- The straight link between two hinges at the root of a satellite's folding solar wing.
- Datum: the outer face of the cap at the inboard hinge. The cap is 50 mm across and is turned to suit the link.
- 605 mm outboard stands the flat face of a bar, 220 x 44 mm, that carries the next hinge.
- Cap and bar are both welded on.
- A power cable 8 mm thick runs alongside, 28 mm from the axis.
- The wing drive twists the link with up to 60 N m. The hinge damper bends it with up to 15 N m while the wing opens.
- Vacuum, sun and shadow.
- Two a year.

Twist is the main load, and a round tube carries it with the least metal. I saw 40 x 3 mm 6061-T6 tube to 605 mm, square at both ends, so that cap and bar weld on without a jig for angles.

At 60 N m the shear stress is 60,000 x 20 / 120,100 = 10 MPa. The damper's 15 N m adds 5 MPa in bending. Both are small even for metal softened by welding.

The cable's near side lies 24 mm from the axis, so a 40 mm tube leaves it 4 mm of air. The 3 mm wall gives the welds enough to bite on, and the bore takes a plug on the cap that keeps it in line. The tube weighs 0.57 kg.

The part in build123d (millimetres):

```python
"""Wing shaft."""

from math import atan, cos, degrees, hypot, pi, radians, sin, tan
from build123d import *

Z = Vector(0, 0, 1)
O = Vector(0, 0, 0)
CUT = Mode.SUBTRACT
CORE = 20
SKIN = 0.5
PANEL = CORE + 2 * SKIN
BODY_Y = 580
RECESS_DEEP = 70
CLEAT_W = 35
CLEAT_T = 10
CLEAT_L = 1240
FRAME_H = 300
CORNER_POST_W = 36
BEAM_H = 195
BEAM_T = 4
TRIPOD_H, TRIPOD_FOOT, TRIPOD_TOP, STRUT_D, PAD_T = 383, 160, 24, 25, 5
TRIPOD_PAD_T = 8
HELIX_D = 180
HELIX_WALL = 3
HELIX_L = 770
CONE_POST = 170
CONE_FLANGE = (196, 8)
CONE_LID_T = 1.5
ROD_WALL = 2
RODS = {"Rod": (45, 1010, 170, 8), "Whip": (25, 600, 90, 6)}  # tube, its length, ground disc, screw
LINK_TILT = 32
LINK_D = 630
LINK_F = 260
LINK_FOCUS = (70, 700)
LINK_T = 1.5
LINK_DEEP = 79
LINK_POST = 690
POST_W = 60
LINK_OFFSET = 2 * LINK_F * tan(radians(LINK_TILT))
LINK_RIM = Vector(0, LINK_OFFSET, (LINK_OFFSET**2 + LINK_D**2 / 4) / 4 / LINK_F)  # the rim's centre, from the paraboloid's vertex
LINK_SEAT = Vector(0, *LINK_FOCUS) - Z * LINK_F + LINK_RIM
LINK_BACK = LINK_SEAT - Z.rotate(Axis.X, LINK_TILT) * (LINK_DEEP + LINK_T + POST_W / 2)  # on the arm's axis
LINK_REACH = (LINK_BACK.Y - POST_W / 2) / cos(radians(LINK_TILT))
FLANGE_Z = 13
GEAR_L = 66
MOTOR_L = 46
CAP_L = 28
DRIVE_L = GEAR_L + MOTOR_L + CAP_L
QUILL_D = 14
QUILL_L = 146
STUB_D = 40
STUB_WALL = 3
STUB_FLANGE_T = 8
ROOT_Y = 1400
PANEL_Y = 3470
PANEL_W = 1440
PANEL_GAP = 90
WING_CORE = 15
WING_SKIN = 0.3
WING_T = WING_CORE + 2 * WING_SKIN
PIN_Z = WING_T / 2 + 12
YOKE_TUBE, CROSS_TUBE, ROOT_BAR, TIP_BLOCK = 40, 25, (220, 25, 44), (66, 110, 44)
YOKE_BLADE_L = 62
FORK_BACK = 62
FORK_T = 10
CAP_T = 8
ARM_X = 85
CRANK, KNUCKLE_DROP, KNUCKLE_LUG = 100, 4, (64, 60, 16)
DRIVE_Y = BODY_Y - RECESS_DEEP
SHOULDER_Y = DRIVE_Y + FLANGE_Z + FORK_T + FORK_BACK
STACK_Y = SHOULDER_Y + CRANK + 2 * (PIN_Z + KNUCKLE_DROP) + 2 * PIN_Z  # the middle of the first panel, folded
PIN_D = 25
HINGE_AT = (1150, -530, -180)
SIDE_PLAY = 0.5
BAND_L = 60
CROSS = (170, 125)
HUB_BRACKET = (160, 90)
ANGLE_T = 10
CROSS_X = 105
CROSS_L = 120
BRACKET_L = 110
RIB_W = 40
RIB_T = 2
RIB_POST_W = 30
OVERTRAVEL = 0.3
RIB_BUSH_FLANGE = (15, 1)
HINGE_Z = 30
MODULE = 2
RACK_L = 70
RACK_T = 14
RACK_GAPS = 10
CARRIER_T = 20
STROKE = 43
HUB_TOP = 104
COVER_T = 3
CROWN_T = 10
GUIDE_D = 16
BULKHEAD_Z = -70
COLUMN_ROD_L = 1080
CAN_D, CAN_T, CAN_L, CAN_GAP, CAGE_R, CAGE_D = 400, 3, 380, 380, (152, 212), 14
TOOTH_PITCH = pi * MODULE
CARRIER_Z = HINGE_Z - (RACK_GAPS - 3) / 2 * TOOTH_PITCH
CROWN_Z = HUB_TOP - COVER_T - CROWN_T


def sawn(section, length, start=0, end=0):
    """Stock along Z; a mitre moves its cut by tan(mitre) times x."""
    extrude(Pos(0, 0, -200) * section, amount=length + 400, dir=Z)
    split(bisect_by=Plane(O, z_dir=(-sin(radians(start)), 0, cos(radians(start)))), keep=Keep.TOP)
    split(bisect_by=Plane(Z * length, z_dir=(-sin(radians(end)), 0, cos(radians(end)))), keep=Keep.BOTTOM)


def section(stock):
    with BuildSketch() as sketch:
        kind, w, h, wall = stock["type"], stock.get("w"), stock.get("h"), stock.get("wall")
        if kind == "round":
            Circle(stock["d"] / 2)
        elif kind == "tube":
            Circle(stock["d"] / 2)
            Circle(stock["d"] / 2 - wall, mode=CUT)
        elif kind == "angle":
            Polygon((0, 0), (w, 0), (w, wall), (wall, wall), (wall, h), (0, h), align=None)
        elif kind == "box":
            RectangleRounded(w, h, stock["r"])
            RectangleRounded(w - 2 * wall, h - 2 * wall, stock["r"] - wall, mode=CUT)
        else:
            Rectangle(w, h)
    return sketch.sketch


def tube(d, wall):
    return {"type": "tube", "d": d, "wall": wall}


TRIPOD_LEAN = degrees(atan((TRIPOD_FOOT - TRIPOD_TOP) / (TRIPOD_H - TRIPOD_PAD_T)))
CAGE_LEAN = degrees(atan((CAGE_R[1] - CAGE_R[0]) / CAN_GAP))
SHAFT_Y, KNUCKLE_L = SHOULDER_Y + YOKE_BLADE_L + CAP_T, PANEL_GAP / 2 + KNUCKLE_LUG[1] + ROOT_BAR[1]
BLOCK_Y = PANEL_Y - PANEL_GAP - TIP_BLOCK[1]
ARM_FROM, ARM_TO = Vector(ARM_X, ROOT_Y + KNUCKLE_L), Vector((PANEL_W - TIP_BLOCK[0]) / 2, BLOCK_Y)
ARM_LEAN = degrees(atan((ARM_TO - ARM_FROM).X / (ARM_TO - ARM_FROM).Y))
STUB_X = CROSS_X + DRIVE_L + FLANGE_Z + STUB_FLANGE_T
POST = {"type": "box", "w": POST_W, "h": POST_W, "wall": 2, "r": 4}
STOCK = {
    "Tripod strut": (tube(STRUT_D, 2), hypot(TRIPOD_FOOT - TRIPOD_TOP, TRIPOD_H - TRIPOD_PAD_T), -TRIPOD_LEAN, -TRIPOD_LEAN),
    "Corner post": ({"type": "rect", "w": CORNER_POST_W, "h": CORNER_POST_W}, BEAM_H - BEAM_T + PANEL + FRAME_H),
    "Seam cleat": ({"type": "angle", "w": CLEAT_W, "h": CLEAT_W, "wall": CLEAT_T}, CLEAT_L),
    "Lock pin": ({"type": "round", "d": PIN_D}, STACK_Y - WING_CORE / 2 - BODY_Y),
    "Helix former": (tube(HELIX_D, HELIX_WALL), HELIX_L),
    "Feed can": (tube(CAN_D, CAN_T), CAN_L),
    "Cone post": (tube(110, 3), CONE_POST - PAD_T - CONE_FLANGE[1] - CONE_LID_T),
    "Rod": (tube(RODS["Rod"][0], ROD_WALL), RODS["Rod"][1]),
    "Whip": (tube(RODS["Whip"][0], ROD_WALL), RODS["Whip"][1]),
    "Link post": (POST, LINK_POST - PAD_T),
    "Link arm": (POST, round(LINK_REACH + 30), LINK_TILT),
    "Quill": (tube(QUILL_D, 1), QUILL_L),
    "Wing shaft": (tube(STUB_D, STUB_WALL), ROOT_Y - KNUCKLE_L - SHAFT_Y),
    "Knuckle lug": ({"type": "rect", "w": KNUCKLE_LUG[0], "h": KNUCKLE_LUG[2]}, KNUCKLE_LUG[1]),
    "Root bar": ({"type": "rect", "w": ROOT_BAR[2], "h": ROOT_BAR[1]}, ROOT_BAR[0]),
    "Yoke arm": (tube(YOKE_TUBE, 2), (ARM_TO - ARM_FROM).length, ARM_LEAN, ARM_LEAN),
    "Yoke crossbar": (tube(CROSS_TUBE, 2), PANEL_W - 2 * TIP_BLOCK[0]),
    "Boom band": (tube(145, 4), BAND_L),
    "Gimbal stub": (tube(STUB_D, STUB_WALL), -HINGE_AT[1] + 15 - STUB_X),
    "Gimbal cross": ({"type": "angle", "w": CROSS[0], "h": CROSS[1], "wall": ANGLE_T}, CROSS_L),
    "Hub bracket": ({"type": "angle", "w": HUB_BRACKET[0], "h": HUB_BRACKET[1], "wall": ANGLE_T}, BRACKET_L),
    "Upper sleeve": (tube(GUIDE_D + 4, 2), CROWN_Z - CARRIER_Z - CARRIER_T / 2 - STROKE),
    "Lower sleeve": (tube(GUIDE_D + 4, 2), CARRIER_Z - CARRIER_T / 2 - OVERTRAVEL - BULKHEAD_Z),
    "Rib post": ({"type": "rect", "w": RIB_POST_W, "h": RIB_W - 2 * (RIB_T + RIB_BUSH_FLANGE[1] + SIDE_PLAY)}, CROWN_Z - HINGE_Z + 10),
    "Rib rack": ({"type": "rect", "w": RIB_W + 2, "h": RACK_T}, RACK_L),
    "Column rod": (tube(CAGE_D, 2), COLUMN_ROD_L),
    "Cage strut": (tube(CAGE_D, 2), hypot(CAGE_R[1] - CAGE_R[0], CAN_GAP), -CAGE_LEAN, -CAGE_LEAN),
}
name = "Wing shaft"

with BuildPart() as part:
    sawn(section(STOCK[name][0]), *STOCK[name][1:])

result = part.part
```
